A steering gearbox, 72 mm in diameter, rises through an 82 mm hole in the 3 mm floor plate of a cart's electronics bay, and spray from the wheels must not follow it. The gearbox stands centred in the hole, but it tilts by up to 3.1° with its axle, about a line 27.5 mm below the plate's top face. The seal may take up the top of the plate out to 56 mm from the gearbox's axis, where a safety relay begins; 200 seals a year.

The seal has to follow a moving cylinder, so I first work out the movement. At the top of a 6 mm thick ring the gearbox is 33.5 mm above its tilting line and shifts 33.5 x sin 3.1° = 1.8 mm sideways. A ring whose bore is 2.5 mm smaller in radius than the gearbox still presses with 0.7 mm on the side it moves away from. That gives a 67 mm bore.

Soft closed-cell foam takes this squeeze with little force and doesn't soak up water. A moulded bellows would seal as well but needs a tool, which 200 pieces a year don't justify. The ring is cut by laser from 6 mm sheet. At 100 mm outside diameter it has a 9 mm wide land on the plate round the hole, where it is glued down, and it stays 6 mm clear of the relay.

The model, in CadQuery:

```python
"""Motor collar."""

import cadquery as cq

GEARBOX_D = 72
COLLAR_D = 100
COLLAR_T = 6
COLLAR_SQUEEZE = 2.5  # closed-cell foam, which follows the gearbox while the rear axle rocks

collar = (
    cq.Workplane("XY")
    .circle(COLLAR_D / 2)
    .circle(GEARBOX_D / 2 - COLLAR_SQUEEZE)
    .extrude(COLLAR_T)
)

result = collar
```
